- Seals the joint between a robot's cast base and the connector box screwed to its back, against dust and water jets (IP65).
- Datum: the middle of the joint, x across, y up.
- Base: milled face from y = -100 to 86, tapering from 199 wide at the foot to 190 at the top, with a cable window of about 152 × 140.
- Box: milled face 255 × 171.
- Four M6 screws at (±88, ±66) pull the faces together.
- A cable frame of 147 × 58, centred at (0, -38), reaches from the box through the joint into the window.
- Static joint, opened only for repairs. 400 a year.

Both faces are milled flat, so a thin sheet is enough: 1 mm NBR, squeezed to about 0.85. A thicker one would let the box rock on its four screws. Laser cutting needs no die, which suits 400 a year.

The outline is 196 × 164 mm. It follows the middle of the base's taper, so near the top it overhangs by up to 2.5 mm a side, where the wider box covers it.

The 154 × 142 opening clears the cable frame by 3.5 mm at its ends and 4 mm below. That leaves strips of 21 mm at the sides and 11 mm above and below. The screws lie in the wide strips: each 6.6 mm hole keeps 7.7 mm of rubber toward the window and 6.7 mm outside.

The part in FreeCAD (millimetres):

```python
"""Entry gasket."""

import FreeCAD as App
import Part
from FreeCAD import Vector


def corners_of(width, height):
    return [(i * width / 2, j * height / 2) for i in (1, -1) for j in (1, -1)]


def oblong(width, height, radius, thick):
    """A rounded rectangle, centred on the origin, from z = 0 up."""
    box = Part.makeBox(width, height, thick, Vector(-width / 2, -height / 2, 0))
    upright = [e for e in box.Edges if e.BoundBox.ZLength > thick / 2]
    return box.makeFillet(radius, upright)


CLEAR = {3: 3.4, 4: 4.5, 5: 5.5, 6: 6.6, 8: 9, 10: 11, 12: 13.5, 16: 17.5}

REAR_DUCT = (200, 186)
BOX_BOLTS = corners_of(176, 132)
BOX_WINDOW = (152, 140)
GASKET_THICK = 1

outline = oblong(REAR_DUCT[0] - 4, 164, 8, GASKET_THICK)
opening = oblong(BOX_WINDOW[0] + 2, BOX_WINDOW[1] + 2, 6, GASKET_THICK)
holes = [Part.makeCylinder(CLEAR[6] / 2, GASKET_THICK, Vector(x, y, 0)) for x, y in BOX_BOLTS]

result = outline.cut([opening] + holes)
Part.show(result)
```
